A plastic cap closes the back of a robot joint, and this part seals the seam. Datum: the joint axis, where it meets the plane of the housing's rim.

- The housing is a tube, 120 mm outside and 113 mm inside, cut off at 13° from square. The part lies on that cut.
- The cap's flat sealing face is parallel to the cut and reaches from 57.5 to 60.35 mm radius, seen along the joint axis. There a skirt begins, which laps the outside of the housing by 1.5 mm.
- Cap and rim stand 1.4 mm apart when closed. Posts under the cap's three M3 screws fix this gap.
- The cap is thin plastic and must not bow between its screws.
- Dust and splashes (IP54), 0 to 50 °C.
- Caps come off often for service; the part must not get lost.
- 1,800 a year.

With only three screws and a thin cap, the seal has to close under very little force. Solid rubber would push the cap up between the screws. I use soft closed-cell EPDM foam, 2 mm thick. The posts stop the cap at 1.4 mm, so the foam is always squeezed by 0.6 mm, or 30%, however hard the screws are turned.

A tube that is cut at a slant shows an ellipse. The outline is therefore 120 mm one way and 120 / cos 13° = 123.2 mm the other, flush with the housing. The inside follows the same rule from 112.6 mm, so the foam covers the whole rim and stands 0.2 mm inside it.

It is a flat ring of one thickness, so a steel-rule die cuts it from sheet in one stroke. An adhesive back holds it in the cap when that comes off.

The part in FreeCAD (millimetres):

```python
"""Large cap gasket, not squeezed. z = 0 is the plane of the housing's rim; z stands square to it, 13 degrees off the joint axis."""

from math import cos, radians
import FreeCAD as App
import Part
from FreeCAD import Vector

FOAM_T = 2

r, slant = 60, 13
wall = 3.5  # housing


def ellipse_disc(radius):
    ellipse = Part.Ellipse(Vector(0, 0, 0), radius / cos(radians(slant)), radius)
    return Part.Face(Part.Wire(ellipse.toShape())).extrude(Vector(0, 0, FOAM_T))


gasket = ellipse_disc(r).cut(ellipse_disc(r - wall - 0.2))

result = gasket
Part.show(result)
```
